A rocker arm that carries a drive wheel and a castor swings 7 degrees up and 5 down on this pin, under 180 N in steady running and three times that at a door sill. The pin passes through a fork 48 mm wide over its cheeks, with 10 mm bores and a gap of 24.2 mm, and through two plain bushes of 10 mm bore in the 22 mm arm between them. On the outboard side the turning tyre's side runs only 5 mm from the cheek; inboard there is free room. It must come out for service with hand tools, indoors, and 800 are needed a year.

With the sill load of 540 N in the middle of the 24.2 mm gap, the bending moment is 3.3 N m. On a 9.97 mm pin that is 34 MPa, which is low for 303 stainless. This grade turns freely, needs no plating that would change the fit, and comes off the bar in one chucking.

The diameter leaves 0.03 mm of play in the 10 mm bores. The tyre decides which end goes where. A head 2 mm thick and 14 mm wide sits outboard and leaves about 3 mm to the tyre. The clip end needs 3.9 mm beyond the cheek, so it points inboard. The pin is therefore drawn outboard, and the wheel has to come off first.

At the inboard end, an 8 mm groove, 1.1 mm wide, takes a standard snap-on clip after 0.3 mm of end float. A 0.6 mm chamfer leads the pin through the bushes.

The model, in CadQuery:

```python
"""Pivot pin."""

import cadquery as cq

PIVOT_D = 10
EYE_PIN_D = 6
PIN_PLAY = 0.03
CLIP = {PIVOT_D: (8, 16, 1), EYE_PIN_D: (4, 9, 0.7)}  # DIN 6799 for each pin: groove, outside, thickness
PIN_HEAD, PIN_END, PIN_FLOAT = 2, 2.5, 0.3
FORK_W = 48


def pin_profile(d, grip):
    """A headed pin with a groove for a clip: r, z, from the head's underside along +z."""
    groove, _, thick = CLIP[d]
    r, a, b, head = (d - PIN_PLAY) / 2, grip + PIN_FLOAT, grip + PIN_FLOAT + thick + 0.1, d / 2 + (2 if d > 6 else 1)
    return [(0, -PIN_HEAD), (head, -PIN_HEAD), (head, 0), (r, 0), (r, a), (groove / 2, a), (groove / 2, b), (r, b), (r, b + PIN_END - 0.6), (r - 0.6, b + PIN_END), (0, b + PIN_END)]


profile = pin_profile(PIVOT_D, FORK_W)

result = cq.Workplane("XZ").polyline(profile).close().revolve(360, (0, 0), (0, 1))
```
